Background: the optical encoder on the back of a stepper motor needs a lid that keeps out dust and takes knocks in the post. z runs rearward from the joint with the motor's rear bell, y toward the cable outlet.

- Rear bell: 60 mm square outline with scalloped corners. An octagonal lip, 27.15 from axis to flat, stands 1.2 high. M3 threads at (16.3, 26.5) and each quarter-turn.
- Inside: board 48 mm across, reader to z = 13.7, turning shaft end to z = 15.
- Ten wires leave through the +y side in a band 16 wide, up to z = 13.7. The lid must come off with them in place.
- A cable hood stands on y = 29.3 and needs two M2.5 threads at x = ±12.7, z = 8.5. It passes on part of a 40 N cable pull.
- At most 30 mm long. The encoder bears 100 °C, so heat must get out.
- 30,000 a year.

Knocks, heat and screw threads all favour metal, and 30,000 a year pays for a die, so the cover is die-cast in A380. It is 19 mm long. Its octagonal room is 27.3 from axis to flat, 0.15 more than the bell's lip, which centres it. The floor lies at z = 16.6, 1.6 mm behind the shaft's end, and the end wall is 2.4 mm thick.

The wires pass through a notch 18 mm wide that reaches z = 14.4 and is open at the joint. The cover therefore slides off rearward without unplugging anything.

Four holes of 3.4 mm run through alternate ribs. The screw heads sit in notches 3.1 mm deep, below the rear face, so a flat blow on the end doesn't land on them. The +y side is milled flat at 29.3 for the hood. Its two M2.5 holes lie near the corners of the octagon, where the wall is thick enough for about 3.5 mm of thread.

The part in CadQuery (millimetres):

```python
"""Encoder cover.

z is measured from the motor's mounting face, so the joint with the rear bell lies at z = 86.
"""

from math import cos, radians, sin, tan
import cadquery as cq

FRAME = 60
LENGTH = 105
SCALLOP = 19.6  # from the axis to the walls of a corner scallop
RIB_R = 3.2
SCALLOP_R = 4
STACK_FROM = 10
SHEET = 0.5
STATOR_SHEETS = 129  # the motor's stator; the hood's screws are placed from its rear end, STACK_TO
STACK = STATOR_SHEETS * SHEET
STACK_TO = STACK_FROM + STACK
COVER_FROM = 86
SEAM = 0.5  # chamfer on each side of the cover's joint
BOLT_ALONG, BOLT_OUT = 16.3, 26.5  # a hole in each rib
BOLT_HOLE = 3.4
DRAFT_OUT, DRAFT_IN = 1.1, 2.5
POCKET, POCKET_R = 27.3, 5  # octagonal room for the encoder, axis to flat, and its corner radius
COVER_FLOOR, COVER_FILLET = 102.6, 4
COVER_EDGE = 0.8
HEAD_ROOM = 3.1  # radius of the notch round a screw head
COVER_NOTCH, COVER_NOTCH_FROM = 3.1, 12.2
LEAD_W, COVER_LEAD_TO = 18, 100.4  # the cover's notch for the leads, under the hood
HOOD_SEAT = 29.3  # milled flat under the hood
POLES = 8
POLE_STEP = 360 / POLES
HOOD_SCREW_X, HOOD_SCREW_Y = (4.8, 20), 12.7


def turned(point, angle):
    """A point of the cross-section, turned about the axis."""
    c, s = cos(radians(angle)), sin(radians(angle))
    return (point[0] * c - point[1] * s, point[0] * s + point[1] * c)


COVER_SCREWS = [turned((BOLT_ALONG, BOLT_OUT), a) for a in range(0, 360, 90)]


def level(z):
    return cq.Workplane("XY", origin=(0, 0, z))


def frame_outline():
    """The square frame with its four scallops, each between two round ribs."""
    return (
        cq.Sketch()
        .rect(FRAME, 2 * SCALLOP)
        .rect(2 * SCALLOP, FRAME)
        .clean()
        .vertices()
        .filter(lambda v: max(abs(v.X), abs(v.Y)) > SCALLOP + 1)
        .fillet(RIB_R)
        .reset()
        .vertices()
        .filter(lambda v: abs(abs(v.X) - abs(v.Y)) < 0.1)
        .fillet(SCALLOP_R)
        .reset()
    )


def octagon(flat, corner):
    return (
        cq.Sketch()
        .regularPolygon(flat / cos(radians(POLE_STEP / 2)), POLES, POLE_STEP / 2)
        .vertices()
        .fillet(corner)
        .reset()
    )


def frame_block(start, end):
    """A length of the frame's outline, drafted from start."""
    return level(start).placeSketch(frame_outline()).extrude(end - start, taper=DRAFT_OUT)


def room(mouth, floor, radius):
    """The drafted octagonal room of a casting, from its mouth to its filleted floor."""
    return (
        level(mouth)
        .placeSketch(octagon(POCKET, POCKET_R))
        .extrude(floor - mouth, taper=DRAFT_IN)
        .faces(">Z")
        .edges()
        .fillet(radius)
    )


def lead_notch(mouth, end):
    """The way of the leads through the top wall, open to the joint face."""
    narrow = LEAD_W / 2 - (end - mouth) * tan(radians(DRAFT_OUT + 0.5))
    return (
        cq.Workplane("XZ", origin=(0, FRAME / 2 + 1, 0))
        .polyline([(-LEAD_W / 2, mouth), (LEAD_W / 2, mouth), (narrow, end), (-narrow, end)])
        .close()
        .extrude(FRAME / 2 + 1 - 23)
        .edges("|Y and >Z")
        .fillet(1)
    )


def hood_seat_cut(screw_x):
    """The flat under the hood, and the two tapped holes of one pair of its screws."""
    flat = cq.Workplane("XY", origin=(0, HOOD_SEAT, STACK_FROM)).box(
        FRAME, 2, LENGTH, centered=(True, False, False)
    )
    holes = (
        cq.Workplane("XZ", origin=(0, HOOD_SEAT, 0))
        .pushPoints([(side * HOOD_SCREW_Y, STACK_TO + screw_x) for side in (-1, 1)])
        .circle(2.5 / 2)  # M2.5, into the room
        .extrude(7)
    )
    return flat.union(holes)


def cover_skin():
    """The outside of the cover, with a notch in every second rib for a screw head."""
    x, y = BOLT_ALONG - HEAD_ROOM, BOLT_OUT - HEAD_ROOM - 0.1
    outline = (
        cq.Sketch()
        .polygon([
            (x + 0.6, y),
            (SCALLOP + 3, y),
            (SCALLOP + 3, FRAME / 2 + 1),
            (COVER_NOTCH_FROM - 0.3, FRAME / 2 + 1),
            (x + 0.6, y),
        ])
        .vertices(cq.NearestToPointSelector((0, 0, 0)))
        .fillet(HEAD_ROOM)
        .reset()
    )
    notch = level(LENGTH - COVER_NOTCH).placeSketch(outline).extrude(COVER_NOTCH + 1, taper=-DRAFT_IN)

    skin = (
        frame_block(COVER_FROM, LENGTH)
        .faces(">Z").edges().fillet(COVER_EDGE)
        .faces("<Z").edges().chamfer(SEAM)
    )
    for angle in range(0, 360, 90):
        skin = skin.cut(notch.rotate((0, 0, 0), (0, 0, 1), angle))
    return skin


def cover_casting():
    return (
        cover_skin()
        .cut(room(COVER_FROM, COVER_FLOOR, COVER_FILLET))
        .cut(lead_notch(COVER_FROM, COVER_LEAD_TO))
    )


result = (
    cover_casting()
    .cut(hood_seat_cut(HOOD_SCREW_X[1]))
    .copyWorkplane(level(LENGTH))
    .pushPoints(COVER_SCREWS)
    .hole(BOLT_HOLE, LENGTH - COVER_FROM)
)
```
